Everything in a drone's power module hangs from this piece: motor above, gears and engine below. 100 a year.

Datum: rotor axis and upper face; x outward, mm.
- Three rubber mounts above, 25 across, with M6 studs 10 long: (73.5, ±73.5), (-116, 0).
- Motor's bearing tube: 50 spigot, 6.8 long, on the axis; its lower bearing's outer ring (42) ends 7 down and needs a stop under it; the bearing is sealed, so no oil passes between its rings. M4 screws, four on a 62 circle at 45°.
- Gear case below, which this piece closes oil-tight: 82 wide round (0, 0) and (43.5, 0), 44 round (81, 0). M4: (0, ±35.5), (43.5, ±35.5), (97.5, 0). Dowels, 4: (-35.5, 0), (75, 23). M8 breather: (81, 0).
- Layshaft bearing 28 × 8, from below, at (43.5, 0), with 0.15 float.
- Engine posts below, 10 mm spigots 2.5 long, M5 from above: (±57, ±57).
- Shroud, M4: (90, ±56), (-100, ±21).
- Cooling air passes downward around it.
- Thrust 450 N upward, plus engine vibration.

I make it a flat plate with arms: a solid middle that covers the gear case, and 16 mm wide arms out to the mounts and posts, with the gaps left open for the cooling air. The outer posts lie on the way to the outer mounts, so they share arms.

The inner mount takes 73.5 / 189.5 of the thrust, 175 N. At the edge of the solid middle, 75 mm away, that is 13 N m on a 16 × 10 mm section, or 49 MPa. 7075-T6 leaves a wide margin for the engine's shaking, which I can't put a figure on yet.

The outline is cut by waterjet from 10 mm plate, because a laser leaves fine cracks in the edge of 7075, which the engine's shaking would open. The seats are milled. The 50 mm seat stops 3 mm short of the underside, and a 37 mm hole goes on through, so the ledge holds the lower bearing's outer ring. The layshaft's seat is blind, with 1.25 mm left above its relief, so oil can't get out there. The mounts' studs and the M4 screws have threads in the plate itself. The motor's four M4 holes go right through, and the two at (21.9, ±21.9) open into the gear case, where oil would creep up bare threads. Blind holes won't do: the screws reach 8 mm into the plate, and the 2 mm below them are too little for a tap's run-out and a drill's point. So all four screws go in with a threadlocker that seals, on degreased threads. Oil could also creep round the lower bearing's outer ring and up beside the tube's spigot, so the tube is bedded on the upper face in liquid gasket.

The part in CadQuery (millimetres):

```python
"""Carrier. Hangs on the isolators; carries the motor above, the gear case and the engine below. The origin is on the rotor axis, 16 above the upper face"""

import math
import cadquery as cq

CLEARANCE = {3: 3.4, 4: 4.5, 5: 5.5, 6: 6.6}
LEAD_IN = 0.5
MOUNTS_AT = [(73.5, 73.5), (73.5, -73.5), (-116, 0)]
MOUNT_D = 25
CARRIER_TOP, CARRIER_FOOT, CARRIER_ARM = -16, -26, 16
MODULE = 1.5
WHEEL_TEETH = 33
PINION_TEETH = 25
CENTRES = MODULE * (WHEEL_TEETH + PINION_TEETH) / 2
SMALL_BEARING = (12, 17.1, 28, 8)
SMALL_SEAT = (SMALL_BEARING[2] + 0.03, SMALL_BEARING[3])  # G7: the outer rings slide in
END_FLOAT = 0.15  # of rotor shaft and layshaft
LOWER_BEARING = -23
TUBE_D = 50
TUBE_LIP = 37
CASE_FLANGE = 41
CASE_SCREW_R = 35.5
SUMP_AT = 81
SUMP_STEP = 19
CASE_SCREWS_AT = [(x, y) for x in (0, CENTRES) for y in (-CASE_SCREW_R, CASE_SCREW_R)] + [(SUMP_AT + CASE_SCREW_R - SUMP_STEP, 0)]
DOWELS_AT, DOWEL_D = [(-CASE_SCREW_R, 0), (75, 23)], 4
STATOR_PCD = 62
POSTS_AT = [(x, y) for x in (-57, 57) for y in (-57, 57)]
POST_SPIGOT = (10, 2.5)
SHROUD_SCREWS_AT = [(90, 56), (90, -56), (-100, 21), (-100, -21)]


def sin(angle):
    return math.sin(math.radians(angle))


def cos(angle):
    return math.cos(math.radians(angle))


def pattern(pcd, count, start=45):
    return [(pcd / 2 * cos(start + k * 360 / count), pcd / 2 * sin(start + k * 360 / count)) for k in range(count)]


CARRIER_T = CARRIER_TOP - CARRIER_FOOT
RELIEF = (22, 0.6)  # under a small bearing's inner ring
TOP = cq.Workplane("XY", origin=(0, 0, CARRIER_TOP))
FOOT = cq.Workplane("XY", origin=(0, 0, CARRIER_FOOT))


def spoke(a, b, width):
    middle = ((a[0] + b[0]) / 2, (a[1] + b[1]) / 2, CARRIER_FOOT)
    angle = math.degrees(math.atan2(b[1] - a[1], b[0] - a[0]))
    return cq.Workplane("XY", origin=middle).slot2D(math.dist(a, b) + width, width, angle).extrude(CARRIER_T)


def round_inside_corners(body, radius):
    solid = body.solids().val()

    def inside_corner(edge):
        c = edge.Center()
        return sum(solid.isInside((c.x + 0.5 * cos(a), c.y + 0.5 * sin(a), c.z)) for a in range(5, 360, 15)) > 13

    return body.edges("|Z").filter(inside_corner).fillet(radius)


def case_plate(radius):
    lean = math.degrees(math.asin(SUMP_STEP / (SUMP_AT - CENTRES)))
    sump_r = radius - SUMP_STEP
    (x1, y1), (x2, y2) = [(x + r * sin(lean), r * cos(lean)) for x, r in ((CENTRES, radius), (SUMP_AT, sump_r))]
    xm, ym = CENTRES + radius * sin(lean / 2), radius * cos(lean / 2)
    return (
        cq.Workplane("XY", origin=(0, 0, CARRIER_FOOT))
        .moveTo(0, radius)
        .lineTo(CENTRES, radius)
        .threePointArc((xm, ym), (x1, y1))
        .lineTo(x2, y2)
        .threePointArc((SUMP_AT + sump_r, 0), (x2, -y2))
        .lineTo(x1, -y1)
        .threePointArc((xm, -ym), (CENTRES, -radius))
        .lineTo(0, -radius)
        .threePointArc((-radius, 0), (0, radius))
        .close()
        .extrude(CARRIER_T)
    )


carrier = case_plate(CASE_FLANGE)
for end in MOUNTS_AT + [p for p in POSTS_AT if p[0] < 0]:
    carrier = carrier.union(spoke((0, 0), end, CARRIER_ARM))
carrier = carrier.union(
    cq.Workplane("XY", origin=(0, 0, CARRIER_FOOT)).pushPoints(MOUNTS_AT).circle(MOUNT_D / 2).extrude(CARRIER_T)
)
for mount, lug in zip(MOUNTS_AT + MOUNTS_AT[2:], SHROUD_SCREWS_AT):
    carrier = carrier.union(spoke(mount, lug, 10))
carrier = round_inside_corners(carrier, 2)

# Seats of the motor's tube and the layshaft's bearing
carrier = (
    carrier.copyWorkplane(TOP)
    .pushPoints([(0, 0)])
    .circle(TUBE_D / 2)
    .cutBlind(LOWER_BEARING - CARRIER_TOP)
    .copyWorkplane(TOP)
    .pushPoints([(0, 0)])
    .hole(TUBE_LIP)
    .copyWorkplane(FOOT)
    .pushPoints([(CENTRES, 0)])
    .circle(SMALL_SEAT[0] / 2)
    .cutBlind(SMALL_SEAT[1] + END_FLOAT)
    .copyWorkplane(FOOT)
    .pushPoints([(CENTRES, 0)])
    .circle(RELIEF[0] / 2)
    .cutBlind(SMALL_SEAT[1] + END_FLOAT + RELIEF[1])
)
for mouth in ((CENTRES, 0, CARRIER_FOOT), (0, 0, CARRIER_TOP)):
    carrier = carrier.edges("%CIRCLE").edges(cq.selectors.NearestToPointSelector(mouth)).chamfer(LEAD_IN)

carrier = carrier.copyWorkplane(FOOT).pushPoints(POSTS_AT).circle(POST_SPIGOT[0] / 2).cutBlind(POST_SPIGOT[1] + 0.5)
# Two of the motor's four M4 holes open into the gear case: its screws go in with sealing threadlocker, and its tube is bedded in liquid gasket
for points, d in ((MOUNTS_AT, 6), ([(SUMP_AT, 0)], 8), (POSTS_AT, CLEARANCE[5]), (DOWELS_AT, DOWEL_D - 0.02), (CASE_SCREWS_AT + SHROUD_SCREWS_AT + pattern(STATOR_PCD, 4), 4)):
    carrier = carrier.copyWorkplane(TOP).pushPoints(points).hole(d)

result = carrier
```
